This piston works both ways in a 75 mm bore, at up to 7 bar over a 49 mm stroke, and drives a valve's stem. The stem comes from below: a 13.3 mm shoulder, then 8 mm, plain for 3.5 mm and M8 above, held by a nut 13 mm across flats and 6.8 mm high. The stem ends 14.5 mm above its shoulder. An indicator rod with an M4 end, 13.5 mm long, is fixed 28 mm to the left of the axis and locked by a nut 3.2 mm high. Two M6 × 16 set screws, 28 mm in front of and behind the axis, land on the floor below and adjust the lower end of the stroke. At the top a flat pad 46 mm in diameter stops the piston, so nothing may stand out there. Air must not pass along stem or bore. Volume is 400 a year.

Everything fixed to the piston has to sink below its top. The stem's 14.5 mm sets the thickness at 15 mm.

The stem's nut sits in a recess 36 mm wide on a 6 mm web. At 7 bar the push is 0.7 × 4,418 = 3.09 kN, which bends the web to roughly 70 MPa, well inside 6061-T6. The rod's nut has its own 13 mm recess over 8 mm of thread. The set screws run through the full 15 mm, which gives them a long thread.

At the rim, a groove with a 69 mm root takes a 3.5 mm O-ring and squeezes it by 0.5 mm. Above it a 5 mm groove holds a slit PTFE band, so that the 74.6 mm body never touches the bore. A small recess round the stem's plain part, 10.4 mm wide and 2.1 mm deep, seals it with a 1.5 mm O-ring.

The piston is turned in two set-ups, then drilled and tapped on the mill.

CAD program (OpenSCAD, mm):

```openscad
// Piston.

$fn = 180;

CYL_BORE = 75;
PISTON_T = 15;
PISTON_WEB = 6;
PISTON_NUT_D = 36;
BAND_GROOVE = [72, 8.1, 5];
PISTON_GROOVE = [69, 1.6, 4.7];
STEM_GLAND = [10.4, 2.1];
LOCK_SCREWS = [[0, -28], [0, 28]];
ROD_X = 28;
ROD_NUT = [13, 8];

eps = 0.01;

// The points of a seal groove, [root_d, start, width], in a rising half section.
function groove(radius, g) = [
    [radius, g[1]],
    [g[0] / 2, g[1]],
    [g[0] / 2, g[1] + g[2]],
    [radius, g[1] + g[2]]
];

// A hole through the piston, counterbored from the top down to z = floor_z.
module counterbore_hole(radius, bore_radius, floor_z) {
    translate([0, 0, -eps])
        cylinder(r = radius, h = PISTON_T + 2 * eps);
    translate([0, 0, floor_z])
        cylinder(r = bore_radius, h = PISTON_T - floor_z + eps);
}

r = CYL_BORE / 2 - 0.2;

difference() {
    rotate_extrude()
        polygon(concat(
            [[0, 0], [r - 0.3, 0], [r, 0.5]],
            groove(r, PISTON_GROOVE),
            groove(r, BAND_GROOVE),
            [[r, PISTON_T], [0, PISTON_T]]
        ));

    counterbore_hole(4.05, PISTON_NUT_D / 2, PISTON_WEB);

    translate([0, 0, -eps])
        cylinder(d = STEM_GLAND[0], h = STEM_GLAND[1] + eps);

    translate([-ROD_X, 0, 0])  // M4
        counterbore_hole(2, ROD_NUT[0] / 2, ROD_NUT[1]);

    for (p = LOCK_SCREWS)  // M6
        translate([p[0], p[1], -eps])
            cylinder(r = 3, h = PISTON_T + 2 * eps);
}
```
